Two pumped rooms lie between the sliding seals of a rotary vacuum platform, and each needs a ring to hold it open: 80 rings a year. Heights count from the underside of the lower seal, a U-shaped PTFE ring 4 mm high and open upward. The V-spring in its groove, on a circle of 158.5 mm, has its floor at 1.1 mm, where it is 1.2 mm wide inside; its mouth is 2 mm wide. The next seal stands at 9 mm. Air presses it down with 177 N, which must reach the lower seal's heel without touching the lips. Around the ring is a fixed wall of 162 mm, widened to 162.6 mm from 4.8 to 10.2 mm, and inside it a ground sleeve of 155 mm turns at 2 rpm. In the lower room the wall also has a groove of 168 mm, from 4.8 to 8.4 mm, which leads the gas round to the drilling. Gas from the sleeve's side must reach a pump drilling of 4 or 5 mm in the wall, at 0.01 or 0.000001 mbar.

The ring is a strut and a passage at once. Its foot is a nose 2.9 mm long that tapers from 1.6 to 1.0 mm, because a straight 1.6 mm web would not enter the 1.2 mm floor of the spring. It stands on the heel with 177 N / (π x 158.5 x 1.0 mm²) = 0.36 MPa, and the lips stay free to move.

On top, a head 1 mm thick and 2.95 mm wide carries the heel of the next seal. It has 0.35 mm to the widened wall and 0.5 mm to the sleeve, so that it cannot scratch the ground surface.

Twelve cross holes of 2.5 mm let gas through the web. Together they open 59 mm², three times the area of the larger pump drilling.

The ring is turned from 304L on the end of a tube, which holds the thin section until it is parted off. The holes are then drilled in an indexing jig.

The part in FreeCAD (millimetres):

```python
"""Seal spacer. Cross-drilled lantern ring: it leads the air's thrust from the seal above to the heel below, past the lips.
z = 0 is the foot of the nose, 1.1 mm above the underside of the lower seal"""

import FreeCAD as App
import Part
from FreeCAD import Vector

SLEEVE_D = 155
GLAND_D = 162
SEAL_H = 4
SEAL_HEEL = 1
SPRING_T = 0.1
CHAMBER_H, SPACER_HEAD, SPACER_WEB, SPACER_NOSE, SPACER_PLAY = 5, 1, 1.6, 1, 0.05
SPACER_HOLES = 12
SPACER_HOLE_D = 2.5
SLEEVE_GAP = 0.5
SEAL_R = (SLEEVE_D + GLAND_D) / 4
NOSE_Z = SEAL_HEEL + SPRING_T
NOSE_L = SEAL_H - NOSE_Z
SPACER_H = NOSE_L + CHAMBER_H
TO_RIGHT = App.Rotation(Vector(0, 1, 0), 90)


def radial(r, angle, z):
    """A place on a cylinder about z, looking outward."""
    turn = App.Placement(Vector(0, 0, 0), App.Rotation(Vector(0, 0, 1), angle))
    return turn * App.Placement(Vector(r, 0, z), TO_RIGHT)


def section_z(points, datum=0):
    """Half section (radius, level) of a ring whose origin lies at the level datum."""
    corners = [Vector(r, 0, z - datum) for r, z in points]
    return Part.Face(Part.makePolygon(corners + corners[:1]))


def plain_hole(place, d, depth, above=1):
    hole = Part.makeCylinder(d / 2, above + depth, Vector(0, 0, -depth))
    return hole.transformed(place.toMatrix())


SPACER_WAYS = [radial(SEAL_R + SPACER_WEB / 2, 360 * k / SPACER_HOLES, NOSE_L + (CHAMBER_H - SPACER_HEAD) / 2) for k in range(SPACER_HOLES)]


def nose(z):
    """Section of the tapered nose that reaches into the root of a seal's spring, from the inside out."""
    return [(SEAL_R - SPACER_WEB / 2, z + NOSE_L), (SEAL_R - SPACER_NOSE / 2, z), (SEAL_R + SPACER_NOSE / 2, z), (SEAL_R + SPACER_WEB / 2, z + NOSE_L)]


inner, outer, neck = SLEEVE_D / 2 + SLEEVE_GAP, GLAND_D / 2 - SPACER_PLAY, SPACER_H - SPACER_HEAD
web_in, web_out = SEAL_R - SPACER_WEB / 2, SEAL_R + SPACER_WEB / 2
section = section_z([*nose(0), (web_out, neck), (outer, neck), (outer, SPACER_H), (inner, SPACER_H), (inner, neck), (web_in, neck)])
spacer = section.revolve(Vector(0, 0, 0), Vector(0, 0, 1), 360)
spacer = spacer.cut([plain_hole(way, SPACER_HOLE_D, 2 * SPACER_WEB) for way in SPACER_WAYS])

result = spacer
Part.show(result)
```
